This arm reaches out from a forearm brace and carries the post from which a spring pulls the wearer's thumb. A therapist swings it to a new direction and slides the post along it.

Measured from the pivot axis:
- Pivot: a fixed 6.0 mm bush. The arm lies on a spacer of 17 mm radius and is pressed down by a 12 mm wave washer. Arm and washer share 3.0 mm of height; the washer works between 0.5 and 1.6 mm.
- Lock: a pin with a half-round 4.0 mm neck, its axis 17 mm from the pivot. Half a turn puts the neck's flat 17.25 mm from the pivot, which frees the arm. Three settings with the pin 66°, 86° and 106° from the arm's direction, and the same mirrored for the other hand.
- Post: an M4 stud clamped between 10 mm washers, 0.8 mm thick. It slides from 79 mm in to 44 mm and must stop there, or its spring lies on the cuff.
- Load: 3 N at the post, any direction.
- Volume: 3,000 a year, no press tools.

Apart from one shallow track, everything here lies in one plane, so I laser-cut the arm from 5052 sheet. At 2 mm thick it leaves the wave washer 1 mm, near the middle of its range. The worst bending is where the slot is widest: 3 N × 52 mm over 8.9 mm³, or 18 MPa.

The hub has a 17 mm radius, so its rim runs through the lock pin's axis, and six 4.2 mm notches are cut into it. The arm leaves the hub narrower, with a 12.5 mm root radius and 10 mm fillets. A root as wide as the hub would swallow the rim where the 66° notches sit.

The slot alone can't stop the post at 44 mm, since it runs on to 23 mm and widens to 8 mm. A track 10.2 mm wide and 0.8 mm deep, milled in the underside, does that: the lower washer runs in it, is centred by it and meets its end. At the tip the stud meets the slot's end at 79 mm. The arm is tumbled and anodised.

CAD program (build123d, mm):

```python
"""Thumb arm."""

from math import acos, cos, degrees, radians, sin
from build123d import *

PLATE_T = 2
M4 = 4
SLOT_W = 4.4
WASHER_D, WASHER_T = 10, 0.8  # NF E 25-513, series M
ARM_L = 79
HUB_R = 17
ROOT_R = 12.5
TIP_R = 7
WAIST_R = 10
ARM_SLOT_FROM, ARM_SLOT_W = 27, 8
POST_TRAVEL, TRACK_PLAY, TRACK_DEPTH = 35, 0.1, WASHER_T
TRACK_FROM, TRACK_W = ARM_L - POST_TRAVEL + TRACK_PLAY, WASHER_D + 2 * TRACK_PLAY
NOTCH_D, NOTCH_ANGLES = 4.2, (66, 86, 106)
PIVOT_HOLE = 6.2


def way(angle):
    return Vector(cos(radians(angle)), sin(radians(angle)))


def taper(x0, r0, x1, r1):
    """Two circles on the x axis and the tangents between them."""
    a = degrees(acos((r0 - r1) / (x1 - x0)))
    near, far = Vector(x0, 0), Vector(x1, 0)
    with BuildSketch() as outline:
        with BuildLine():
            ThreePointArc(near + way(a) * r0, (x0 - r0, 0), near + way(-a) * r0)
            Line(near + way(-a) * r0, far + way(-a) * r1)
            ThreePointArc(far + way(-a) * r1, (x1 + r1, 0), far + way(a) * r1)
            Line(far + way(a) * r1, near + way(a) * r0)
        make_face()
    return outline.sketch


def thumb_arm_outline():
    with BuildSketch() as outline:
        Circle(HUB_R)
        add(taper(0, ROOT_R, ARM_L, TIP_R))
        fillet([v for v in outline.vertices() if 0 < v.X < HUB_R], WAIST_R)
        add(taper(ARM_SLOT_FROM, ARM_SLOT_W / 2, ARM_L - (SLOT_W - M4) / 2, SLOT_W / 2), mode=Mode.SUBTRACT)
        Circle(PIVOT_HOLE / 2, mode=Mode.SUBTRACT)
        with Locations(*[way(side * angle) * HUB_R for angle in NOTCH_ANGLES for side in (1, -1)]):  # three index notches for each hand
            Circle(NOTCH_D / 2, mode=Mode.SUBTRACT)
    return outline.sketch


with BuildPart() as arm:
    extrude(thumb_arm_outline(), PLATE_T, dir=(0, 0, 1))
    with BuildSketch():
        with Locations(((TRACK_FROM + ARM_L) / 2, 0)):
            SlotCenterToCenter(ARM_L - TRACK_FROM, TRACK_W)
    extrude(amount=TRACK_DEPTH, mode=Mode.SUBTRACT)

result = arm.part
```
